Background: a ladder frame for an outdoor research robot has two side rails, and this member ties them together. Three are needed a year.

- The rails' inner faces are 402 mm apart. Each rail is 45 mm high.
- Each rail brings one M12 bolt on the member's axis, which reaches 22 mm into its end.
- Each rail also brings two tabs, 9.6 mm wide and 2 mm thick, 20 to 22 mm from the axis on opposite sides. They reach 4 mm into the end and must stop the member from turning.
- An air manifold (two M6 screws, 70 mm apart) goes on one side face, an air service unit (two M6, 88 mm apart) on the opposite one, and hose clips underneath. Their places along the member will change during the research.
- A leg can put 116 N m on one joint.
- Dry, dusty ground.

Mounting places that keep changing call for slots, so I take stock 45 × 45 mm profile in 6063 with a 10 mm slot in every face. M6 slot nuts then go anywhere. The same slots receive the rails' 9.6 mm tabs at the ends, so nothing is machined to stop rotation.

The profile is sawn to 402 mm. Its core has a 10.2 mm hole, which is tapped M12 for 25 mm at both ends. The bolt reaches 22 mm, so it can't bottom.

If one joint takes the whole 116 N m, the face starts to open at one edge once the middle of its pressure lies 45 / 6 = 7.5 mm from the axis. That is for a full square, and a hollow one does a little better. The bolt must therefore be tightened to 116 / 0.0075 = 15.5 kN to keep it shut. With about 21 mm of thread engaged, half the thread's cylinder is some 400 mm², so the aluminium sees about 39 MPa in shear, and 6063-T6 yields at about 100. One central bolt at each end is enough.

The model, in FreeCAD:

```python
"""Cross member."""

import math
import FreeCAD as App
import Part
from FreeCAD import Vector

PROFILE, SLOT, LIP, PROFILE_R = 45, 10, 6, 2
CHAMBER, CORE, CORE_HOLE, PROFILE_WALL = 20, 15, 10.2, 1.4
RAIL_X = 223.5
CROSS_MEMBER = 2 * RAIL_X - PROFILE
CORE_BOLT_D = 12
CORE_THREAD = 25
ORIGIN, ALONG = Vector(0, 0, 0), Vector(1, 0, 0)


def drill(part, points, normal, d, depth):
    """Holes into the face that looks along normal."""
    return part.cut([Part.makeCylinder(d / 2, depth, p, -normal) for p in points])


def prism(points):
    """A bar along x, by the (y, z) corners of its section."""
    corners = [Vector(0, y, z) for y, z in points]
    face = Part.Face(Part.makePolygon(corners + corners[:1]))
    return face.extrude(ALONG * CROSS_MEMBER)


def make_profile():
    half, under, side, wall, web = PROFILE / 2, PROFILE / 2 - LIP, CHAMBER / 2, PROFILE_WALL, PROFILE_WALL / math.sqrt(2)
    flank = [(SLOT / 2, half), (SLOT / 2, under), (side, under), (side, side + web), (0, web)]
    corner = [(side + wall, side + wall), (side + wall, under + wall), (SLOT / 2 + wall, under + wall), (SLOT / 2 + wall, half - wall), (half - wall, half - wall)]

    bar = Part.makeBox(CROSS_MEMBER, PROFILE, PROFILE, Vector(0, -half, -half))
    long_edges = [e for e in bar.Edges if e.BoundBox.XLength > CROSS_MEMBER / 2]
    bar = bar.makeFillet(PROFILE_R, long_edges)

    slot = prism([(-u, v) for u, v in flank] + flank[-2::-1])
    chamber = prism([(v, u) for u, v in corner] + corner[-2:0:-1])
    bar = bar.cut([s.rotated(ORIGIN, ALONG, 90 * i) for i in range(4) for s in (slot, chamber)])

    core_r = CORE / 2 / math.cos(math.pi / 8)
    angles = [math.radians(22.5 + 45 * i) for i in range(8)]
    core = prism([(core_r * math.cos(a), core_r * math.sin(a)) for a in angles])
    bar = bar.fuse(core).removeSplitter()
    return bar.cut(Part.makeCylinder(CORE_HOLE / 2, CROSS_MEMBER, ORIGIN, ALONG))


def make_cross_member():
    part = make_profile()
    part = drill(part, [ORIGIN], Vector(-1, 0, 0), CORE_BOLT_D, CORE_THREAD)
    part = drill(part, [Vector(CROSS_MEMBER, 0, 0)], Vector(1, 0, 0), CORE_BOLT_D, CORE_THREAD)
    return part.removeSplitter()


result = make_cross_member()
Part.show(result)
```
